Two folding blades have to be carried on a drone motor that turns at up to 5,100 rpm with 1.1 N m; we need 400 of these hubs a year. From the motor's axis and its flat 27 mm seat, the neighbours are a 6 mm shaft end standing 4 mm proud, two M3 threaded holes 9 mm either side of the axis, and two blades pivoting 20 mm out on the line square to those holes, each with a root 20 mm across that takes 6 mm of height with its washers and swings 98 degrees both ways. Each blade pulls outward with 630 N on a shoulder screw with a 5 mm long M3 end, and a separate 2 mm plate beyond the blades holds the screw's other end and takes half the pull, but must not pinch the roots.

Balance at 5,100 rpm depends on the two pivots lying true to the shaft, so the hub is milled from 7075 with the 6 mm pilot bore and both pivot holes cut in one set-up.

The plate is 5 mm thick, which uses the full length of the screws' M3 ends. It is 15 mm wide at the pivots. Across a 3 mm hole that leaves 60 mm², so half a blade's pull, 315 N, gives about 5 MPa. The middle widens to 27 mm to match the motor's seat.

A boss 26 x 12 mm rises 6 mm beyond the plate, exactly the height of a root with its washers. The outer plate is screwed down on this boss, so the mounting screws can be tight while the blades still swing. The boss is narrow toward the blades: its flank is 6 mm from the axis and the roots come to 10 mm. The two M3 clearance holes run through it.

The part in build123d (millimetres):

```python
"""Propeller hub. The motor's seat is at z = 0 and its axis is z; the hub extends toward -z, so the boss points down."""

from build123d import *

M3_CLEAR = 3.4
SHAFT_D = 6
BLADE_PIVOT, HUB_SCREW_Y = 20, 9
PROP_HUB_T, PROP_HUB_W, PROP_HUB_D, PROP_BOSS_W = 5, 15, 27, 12
BLADE_WASHER, WAVE_WASHER = (12, 4.3, 0.5), (12, 4.3, 0.5)  # the second as fitted
ROOT_T = 5
PROP_GAP = BLADE_WASHER[2] + ROOT_T + WAVE_WASHER[2]
BLADE_PIVOTS = [(BLADE_PIVOT, 0), (-BLADE_PIVOT, 0)]
HUB_SCREWS = [(0, HUB_SCREW_Y), (0, -HUB_SCREW_Y)]


def prop_outline():
    with BuildSketch() as outline:
        SlotCenterToCenter(2 * BLADE_PIVOT, PROP_HUB_W)
        Circle(PROP_HUB_D / 2)
        fillet([v for v in outline.vertices() if abs(v.X) < PROP_HUB_D / 2 and 1 < abs(v.Y) < PROP_HUB_W], 5)
    return outline.sketch


def prop_boss():
    with BuildSketch() as boss:
        SlotOverall(PROP_HUB_D - 1, PROP_BOSS_W, rotation=90)
    return boss.sketch


with BuildPart() as hub:
    extrude(prop_outline(), amount=-PROP_HUB_T)
    extrude(prop_boss(), amount=-PROP_HUB_T - PROP_GAP)
    Hole(SHAFT_D / 2)  # on the motor's 6 mm pilot
    with Locations(*HUB_SCREWS):
        Hole(M3_CLEAR / 2)
    with Locations(*BLADE_PIVOTS):
        Hole(1.5)

result = hub.part
```
